A child carries a toy suitcase of 2.7 kg by this folding handle, which must also stay on under a 90 N pull and leave the fingers 70 × 18 mm in front of the rim. Measured from the middle of its pivot axis, 5.5 mm behind the front rim's face, it is borne at each side by a wall from 41.2 to 42.7 mm, with a slot 5.4 mm wide, open at the top and closed 2.7 mm below the axis; behind it is room inward to 38.3 mm and 4.1 mm forward, and outside it a pocket out to 52.8 mm, narrowed to 49.5 mm at the rim, with its roof 3.8 mm above the axis. The handle goes in from below along the sloping walls, folds down onto ribs 2 mm in front of the axis and must clear clasps at 53 mm; 100,000 a year.

The handle has to spring into place and then hold 90 N, so I mould it in one piece from polypropylene, a U with two inward pins. The pins are 5 mm across and 4 mm long. Fitting spreads each leg by about 3.1 mm, an estimated 2% strain, which this plastic takes.

Each pin ends in a 1.2 mm toe that points toward the grip and hooks behind the bearing wall. The legs' round ends stop 0.4 mm short, which with 0.3 mm of play gives 0.7 mm of lift. The toes need 1 mm, and snap over the slots' closed ends for the rest.

The grip is 12 × 7 mm and its outer edge lies 38 mm from the pins, which leaves 20 mm for the fingers in front of the rim. A 90 N pull at its middle gives about 90 × 92/4/145 = 14 MPa. The mould parts through the pins. The back is cored up to that plane so that the grip doesn't sink, and the front edges have a 2.5 mm radius for the hand.

CAD program (build123d, mm):

```python
"""Handle. A bail about the x axis, parted at z = 0 and cored out from the back up to the parting."""

from build123d import *

DRAFT = 1
ROOT_R = 0.4
LEAD_IN = 0.5
LEG_X, LEG_FLARE = (43.3, 48.8), (-1, 2)  # inner and outer face, at the pin and toward the grip
REACH, GRIP, THICK = 38, 12, 7
BEND_R, EDGE_R = (6, 16), (2.5, 0.8)  # inside and outside; front and back
HANDLE_WALLS = (2, 3.4)  # beside the hollow, at the pin and in the grip
PIN_D, PIN_LENGTH, TOE = 5, 4, 1.2  # a toe at each pin's tip hooks behind the wall that bears it
LIFT = 0.4  # the legs end so much short, so that the toes can be snapped over their seats
PIN_TIP = LEG_X[0] - PIN_LENGTH


def drafted(outline, z0, z1, angle=DRAFT):
    """The outline, standing from z0 to z1 and narrowing on the way; a negative angle widens it."""
    way = Vector(0, 0, z1 - z0).normalized()
    with BuildPart() as prism:
        extrude(Pos(Z=z0) * outline, abs(z1 - z0), dir=way)
        draft(prism.faces().sort_by(Axis.Z)[1:-1], Plane((0, 0, z0), z_dir=way), angle)
    return prism.part


def pair(shape):
    """A feature and its mirror image on the other side of the case."""
    return [shape, shape.mirror(Plane.YZ)]


def bail(at_pin=0, inset=0, start=-LIFT):
    """The handle's U with its legs ending at y = start, drawn in by at_pin there and by inset in the grip."""
    inner, outer = LEG_X[0] + at_pin, LEG_X[1] - at_pin
    bends = (LEG_X[0] + LEG_FLARE[0] + inset, GRIP - REACH - inset), (LEG_X[1] + LEG_FLARE[1] - inset, inset - REACH)
    with BuildSketch() as u:
        Polygon((0, bends[1][1]), bends[1], (outer, start), (inner, start), bends[0], (0, bends[0][1]), align=None)
        for corner, radius in zip(bends, (BEND_R[0] + inset, BEND_R[1] - inset)):
            fillet(u.vertices().sort_by_distance((*corner, 0))[0], radius)
        mirror(about=Plane.YZ)
    return u.sketch


def bail_half(radius):
    """The U on one side of the parting, with draft and round edges."""
    with BuildPart() as half:
        extrude(bail(), THICK / 2, dir=(0, 0, 1))
        draft(half.faces().sort_by(Axis.Z)[1:-1].filter_by_position(Axis.Y, -REACH - 1, -1), Plane.XY, DRAFT)
        fillet(half.edges().group_by(Axis.Z)[-1].filter_by_position(Axis.Y, -REACH, -1), radius)
    return half.part


with BuildPart() as pin:
    with BuildSketch(Plane.YZ.offset(PIN_TIP)):
        Circle(PIN_D / 2)
    extrude(amount=PIN_LENGTH + EDGE_R[0])
    with BuildSketch(Plane.YZ.offset(PIN_TIP)):  # the toe points the way that the handle pulls
        with Locations((-TOE / 2, 0)):
            SlotCenterToCenter(TOE, PIN_D)
    extrude(amount=TOE)
    chamfer(pin.faces().sort_by(Axis.X)[0].edges(), LEAD_IN)
with BuildPart() as hollow:
    add(drafted(bail(*HANDLE_WALLS, start=-1), -THICK / 2, 0))
    fillet(hollow.edges().group_by(Axis.Z)[-1], ROOT_R)
with BuildPart() as handle:
    add(bail_half(EDGE_R[0]))
    revolve(handle.faces().group_by(Axis.Y)[-1], Axis((0, -LIFT, 0), (-1, 0, 0)), 180)
    add([bail_half(EDGE_R[1]).mirror(Plane.XY), *pair(pin.part)])
    add(hollow.part, mode=Mode.SUBTRACT)

result = handle.part
```
